A sliding arm runs through this block at its front end. Datum: the plane of its two rods (x = 0), the block's middle along the stroke (y = 0, front negative), and the lower edge of the plate that carries it (z = 0).
- Rods: 12 mm, at z 22 and 64, in ball bushings 12 x 21 x 30. Up to 540 N on each bushing, up or down; up to 1 kN sideways on the lower one.
- A wiper on the upper rod needs 3 mm of the bushing's seat at the front.
- Carrying plate on the face x = 38.47: M5 screws at y 0, z 14 and 66; a round 4 mm pin 6 high at z 32, a flatted one 4 high at z 48.
- Air cylinder at z 102: its shoulder bears at y 15, its M22 nose points forward, 20 long, with a nut 8 thick. Thrust 157 N.
- A cable tray hangs below on M3 screws at x -25, y ±8.
- 100 are needed yearly.

One milled piece of 6061 holds bushings and cylinder, so thrust and guiding share a datum. Both bushing seats, 21.02 mm, are bored right through in one set-up and stay parallel at 42 centres. The block is 30 thick, the length of a bushing. The upper bushing is set back 3 mm to leave the wiper its mouth, and retaining compound holds both.

Above the body, which ends at z 78, stands an ear only 10 thick. The cylinder's nose passes through it, and its nut fits in the space in front, over the body. The thrust acts 24 mm above the ear's root: 157 x 24 / 925 mm³ = 4 MPa. Its free side has 8 mm radii at root and top.

The body reaches out to x -35, so that the tray's two threads find metal beyond the lower bushing. The plate's threads are 13 deep and stop well short of the bores, and two blind reamed holes take its pins.

The part in OpenSCAD (millimetres):

```openscad
// Front block.

$fn = 96;
eps = 0.01;

// Turns that bring +z to the outward normal of a face
DOWN = [180, 0, 0];
RIGHT = [0, 90, 0];
FRONT = [90, 0, 0];

PITCH = [[3, 0.5], [4, 0.7], [5, 0.8], [6, 1], [8, 1.25]];
TAP_DRILL = [[3, 2.5], [4, 3.3], [5, 4.2], [6, 5], [8, 6.8]];
LEAD_IN = 0.5;
SEAT_PLAY = 0.02;
DOWEL_D = 4;
DOWEL_L = 12;
DIAMOND_H = 4;
DIAMOND_ROOM = 0.5;
CARRIAGE_W = 40;
SMALL_BUSHING = [12, 21, 30];
ARM_X = -68;
GUIDE_ZS = [274, 316];
CYLINDER_Z = 354;
ARM_T = 9.53;
ARM_BOTTOM = 252;
ARM_FACE = -CARRIAGE_W / 2 - ARM_T;
ARM_BLOCK_T = SMALL_BUSHING[2];
FRONT_Y = -35;
ARM_BLOCK_TOP = 330;
EAR_T = 10;
EAR_TOP = 374;
EAR_R = 8;
FRONT_LEFT = -103;
MID_LEFT = -85;
ARM_SCREW_ZS = [266, 318];
ARM_DOWEL_ZS = [284, 300];
NOSE_D = 22;
TRAY_SCREWS = [[-93, -43], [-93, -27]];

function arc(centre, r, from, to, steps = 24) =
    [for (i = [0:steps])
        let (a = from + (to - from) * i / steps)
        centre + r * [cos(a), sin(a)]];

module hole(normal, points, d, depth, lead_in = 0) {
    for (point = points)
        translate(point)
            rotate(normal)
                rotate_extrude()
                    polygon([
                        [0, -depth],
                        [d / 2, -depth],
                        [d / 2, -lead_in],
                        [d / 2 + lead_in + eps, eps],
                        [0, eps]
                    ]);
}

module seat(normal, points, d, depth) {
    hole(normal, points, d + SEAT_PLAY, depth, LEAD_IN);
}

module tapped_blind(normal, points, m, depth) {
    hole(normal, points, m, depth);
    hole(normal, points, lookup(m, TAP_DRILL), depth + 3 * lookup(m, PITCH));
}

// Reamed blind, to go over a dowel and a diamond pin's head; the drill runs on a little.
module dowel_holes(normal, pair) {
    depths = [DOWEL_L / 2 + 1, DIAMOND_H];
    run_ons = [1, DIAMOND_ROOM];
    for (i = [0:1]) {
        hole(normal, [pair[i]], DOWEL_D, depths[i], 0.3);
        hole(normal, [pair[i]], DOWEL_D - 0.2, depths[i] + run_ons[i]);
    }
}

// The arm blocks have their origin on the plane of the rods, level with the arm plate's lower edge.
module arm_block() {
    translate([FRONT_LEFT - ARM_X, -ARM_BLOCK_T / 2, 0])
        cube([ARM_FACE - FRONT_LEFT, ARM_BLOCK_T, ARM_BLOCK_TOP - ARM_BOTTOM]);
}

// The ear's foot is sunk 1 mm into the block.
module ear() {
    left = MID_LEFT - ARM_X;
    right = ARM_FACE - ARM_X;
    base = ARM_BLOCK_TOP - ARM_BOTTOM;
    top = EAR_TOP - ARM_BOTTOM;
    translate([0, ARM_BLOCK_T / 2, 0])
        rotate([90, 0, 0])
            linear_extrude(EAR_T)
                polygon(concat(
                    [[right, top], [right, base - 1], [left - EAR_R, base - 1]],
                    arc([left - EAR_R, base + EAR_R], EAR_R, -90, 0),
                    arc([left + EAR_R, top - EAR_R], EAR_R, 180, 90)
                ));
}

// The bushings are set in with retaining compound.
module bushing_seats() {
    seat(FRONT, [for (z = GUIDE_ZS) [0, -ARM_BLOCK_T / 2, z - ARM_BOTTOM]],
         SMALL_BUSHING[1], ARM_BLOCK_T + eps);
    dowel_holes(RIGHT, [for (z = ARM_DOWEL_ZS) [ARM_FACE - ARM_X, 0, z - ARM_BOTTOM]]);
}

module front_block() {
    difference() {
        union() {
            arm_block();
            ear();
        }
        tapped_blind(RIGHT, [for (z = ARM_SCREW_ZS) [ARM_FACE - ARM_X, 0, z - ARM_BOTTOM]], 5, 13);
        bushing_seats();
        hole(FRONT, [[0, ARM_BLOCK_T / 2 - EAR_T, CYLINDER_Z - ARM_BOTTOM]],
             NOSE_D + 0.2, EAR_T + eps, LEAD_IN);
        tapped_blind(DOWN, [for (p = TRAY_SCREWS) [p[0] - ARM_X, p[1] - FRONT_Y, 0]], 3, 8);
    }
}

front_block();
```
